Design the pivot housing fixed across a crane's support leg. The leg is a rectangular steel tube 60 mm wide and 80 mm deep with 4 mm walls. The pivot crosses its width, on the centre of its depth.

A bronze bush, 32 mm outside and 58 mm long, is pressed into the housing and turns on a 25 mm pin. The leg moves between two plates 63 mm apart, so nothing may stand proud of the tube's sides. The pin pulls along the leg with up to 25 kN at working pressure, while the leg swings slowly through 72 degrees. It lives outdoors, close to the ground. Yearly need: 240.

A plain turned sleeve of S355 does the job and welds well to the tube. It is 60 mm long, flush with both sides of the leg, which leaves 1.5 mm to each fork plate.

A raised weld bead would use up that gap. Both outer edges therefore have a 3 mm bevel, in which the weld lies and can be dressed flat. The outside is 44.85 mm, for a 45 mm hole in the tube. With the finished 32 mm bore that leaves a wall of 6.4 mm, thicker than the 4 mm tube it is welded to.

The bore is finished after welding, since heat draws it out of round and the bush needs a true press fit. A sleeve turned to 32 mm at once would leave nothing to cut, so it is turned to 31 mm, which leaves 0.5 mm a side, and bored to 32 mm in the welded leg. The turned leads open to 32 mm and vanish in that cut, so a fresh 0.5 mm lead is then cut at each end, to start the bush straight.

The model, in CadQuery:

```python
"""Leg boss."""

import cadquery as cq

WELD_GAP = 0.15
LEG_W = 60
LEG_BOSS_D = 45
BORE_STOCK = 1  # on the leg boss's bore, cut away with its leads once it is welded in
SMALL_SEAT = 32


def sleeve_section(outer, inner, length, edge, lead=0.5):
    r, b = outer / 2, inner / 2
    return [(b + lead, 0), (r - edge, 0), (r, edge), (r, length - edge), (r - edge, length), (b + lead, length), (b, length - lead), (b, lead)]


# The leg's boss ends flush with the tube, so its weld lies in a bevel.
section = sleeve_section(LEG_BOSS_D - WELD_GAP, SMALL_SEAT - BORE_STOCK, LEG_W, 3)

result = cq.Workplane("XZ").polyline(section).close().revolve(360, (0, 0, 0), (0, 1, 0))
```
